Two of these run fore and aft on the floor of a small boat and carry the trays: batteries, power electronics and a 3 kg payload, about 11 kg in all over the pair. We need 80 a year.

Each fills the 591 mm between two cross frames and stands on the ASA floor. Datum: the forward frame's face, on the floor. The trays' undersides are 20 mm up. M4 screws come down into it at x 168, 327, 358 and 514 and must stand repeated removal. One 3.5 x 19 mm tapping screw enters each end through a 5 mm frame, 10 mm above the floor. Water collecting outboard has to reach the middle of the boat along the whole length.

A straight bar of constant section needs no tool: 20 x 20 mm ABS, sawn to 591 mm. ABS bonds to the ASA floor, and 20 mm of height sets the trays where they belong.

Screws cut straight into plastic would wear out with servicing, so the top has four 5.6 mm holes, 12 mm deep, for heat-set M4 inserts. They leave 7.2 mm of wall on each side. The usual M4 insert is about 6 mm over its knurl: a 5 mm hole would be 0.6 mm too tight, and the insert would push molten plastic up round its rim and into its thread. Each end has a 2.8 mm pilot, 16 mm deep, for its tapping screw.

For drainage, four half-round channels of 8 mm radius are milled across the underside at x 30, 207, 384 and 561. An insert hole ends 8 mm above the floor, the same height as a channel's crown, so the two must not meet. The closest pair is 26 mm apart between centres. The end channels start at 22 mm, beyond the pilots' 16 mm.

The model, in FreeCAD:

```python
"""Stringer."""

import FreeCAD as App
import Part
from FreeCAD import Vector

BULKHEAD_T = 5
LIMBER_R = 8
MID_BULKHEAD_X = 799
AFT_BULKHEAD_X = 1395
STRINGER, STRINGER_Y = 20, 55
STRINGER_X = MID_BULKHEAD_X + BULKHEAD_T
STRINGER_L = AFT_BULKHEAD_X - STRINGER_X
STRINGER_LIMBERS = [30 + k * (STRINGER_L - 60) / 3 for k in range(4)]  # water from outboard runs through them to the middle of the boat
INSERT_HOLE = 5.6  # for a heat-set M4 insert, about 6 over its knurl
INSERT_DEPTH = 12
STRINGER_PILOT = 2.8
PILOT_DEPTH = 16
TRAY_X = 1240
TRAY_SCREWS = [(x, y) for x in (-78, 78) for y in (-STRINGER_Y, STRINGER_Y)]
POWER_DECK_X = 1000
POWER_DECK_SCREWS = [(x, y) for x in (-28, 131) for y in (-STRINGER_Y, STRINGER_Y)]


def shifted(points, x, y=0):
    return [(x + u, y + v) for u, v in points]


BED_SCREWS = [*shifted(POWER_DECK_SCREWS, POWER_DECK_X), *shifted(TRAY_SCREWS, TRAY_X)]
STRINGER_INSERTS = sorted({x - STRINGER_X for x, _ in BED_SCREWS})


def axial_holes(part, x0, x1, d, places):
    """Cuts holes along X at the given y, z into the part."""
    return part.cut([Part.makeCylinder(d / 2, x1 - x0, Vector(x0, y, z), Vector(1, 0, 0)) for y, z in places])


stringer = Part.makeBox(STRINGER_L, STRINGER, STRINGER, Vector(0, -STRINGER / 2, 0))
stringer = stringer.cut([
    Part.makeCylinder(INSERT_HOLE / 2, INSERT_DEPTH, Vector(x, 0, STRINGER), Vector(0, 0, -1))
    for x in STRINGER_INSERTS
])
for x in (0, STRINGER_L - PILOT_DEPTH):
    stringer = axial_holes(stringer, x, x + PILOT_DEPTH, STRINGER_PILOT, [(0, STRINGER / 2)])
stringer = stringer.cut([
    Part.makeCylinder(LIMBER_R, 2 * STRINGER, Vector(x, -STRINGER, 0), Vector(0, 1, 0))
    for x in STRINGER_LIMBERS
])

result = stringer
Part.show(result)
```
